This part ends the steam pipe of an espresso machine. It turns steam into a jet that sucks air into a sleeve, and the two froth the milk. Users unscrew it and pull off the sleeve for washing.

Heights z in mm along the pipe, from the pipe's end, positive toward the machine:

- Pipe: 6 mm outside, 4 mm bore, thread M6 × 0.75 over its last 13 mm. A 6 × 2 O-ring seals on the plain pipe at z 14.65.
- Retaining ring over that O-ring: bore 12, outside 15.6, seats at z 13, closes at z 16.
- Sleeve: steel tube, 16 outside, 15 inside, top edge at z −6.5, with a 1 mm air hole at z −15. It is held and sealed by a 12 × 1.5 O-ring at z −9.8.

Steam at up to 3 bar and about 140 °C, then milk and dishwater. 200,000 a year.

Steam at 140 °C, milk and repeated washing point to PPSU, which stands hot water well. The cap is moulded; two jaws form the outer groove, and the hole is then drilled and tapped M6 × 0.75, so the fine thread is clean.

Inside, the bore narrows to a nozzle of 1.4 mm. The nozzle's tip is at z −16, right beside the sleeve's air hole at z −15, where the fast jet draws air in.

The sleeve slides over a skirt and stops against a shoulder at z −6.5. The groove's root is 12.66 mm across, which leaves 1.17 mm for a 1.5 mm cord: about 20% squeeze, enough to hold and seal while it still pulls off by hand. The upper seat, 9.2 mm across, squeezes its O-ring by nearly the same share.

A ring-shaped hollow between skirt and nozzle, up to z −3, and a waist above the shoulder keep the walls thin. The outside is 16.4 mm across from the shoulder up to z 0, which still stops the sleeve, and 11 mm from there to z 10; the jaws form this waist too. That leaves moulded walls of about 3.6 mm at most, and 3.9 mm where the grip rib joins, against 2 mm in the skirt. With no waist, a shoulder of 19.6 mm and the hollow up to z 4, the wall would be 4.6 mm at the shoulder and 6 mm just above the hollow, prone to sink and to hide voids where the thread is cut. The hollow opens toward the milk, and no brush reaches its end. It is therefore only 10 mm deep and at least 1.4 mm wide, so that it rinses out more easily than one up to z 4, which would be 17 mm deep and narrow to 1.1 mm. A rib on the outside, rooted in the waist, gives wet fingers a grip for unscrewing.

The part in CadQuery (millimetres):

```python
"""Frother cap."""

import cadquery as cq

DRAFT = 0.55
TUBE_SEAL = (-9.8, 6.33)
TUBE_GROOVE = 2.2

cored = False

cap = (
    cq.Workplane("XZ")
    .polyline([
        (6, 16), (6, 13), (7.4, 13), (7.4, 10), (5.5, 10), (5.5, 0), (8.2, 0), (8.2, -6.5),  # the waist keeps the walls thin
        (7.43, -6.5), (7.3, -13), (5.3, -13), (5.2, -3), (3.8, -3), (2, -16),
        (0.7, -16), (0.75, -9), (2.4, -4), (2.55, 11.5), (3.1, 11.5), (3.15, 13.3), (4.6, 13.3), (4.66, 16),  # seat for a 6 x 2 O-ring
    ])
    .close()
    .revolve(360, (0, 0, 0), (0, 1, 0))
)

# 12 x 1.5 O-ring
z, root = TUBE_SEAL
seal_groove = (
    cq.Workplane("XY", origin=(0, 0, z - TUBE_GROOVE / 2))
    .circle(23)
    .circle(root)
    .extrude(TUBE_GROOVE)
)
cap = cap.cut(seal_groove)

# grip rib, rooted in the waist and clear of the hollow
rib = (
    cq.Workplane("XY", origin=(0, -7, -2))
    .placeSketch(cq.Sketch().rect(2.6, 5.4).vertices().fillet(0.8))
    .extrude(13, taper=DRAFT)
)
cap = cap.union(rib)

if not cored:
    top = cq.Workplane("XY", origin=(0, 0, 12))
    cap = cap.cut(top.circle(5.2 / 2).extrude(-15))
    cap = cap.cut(top.circle(6 / 2).extrude(-13.2))  # M6 x 0.75

result = cap
```
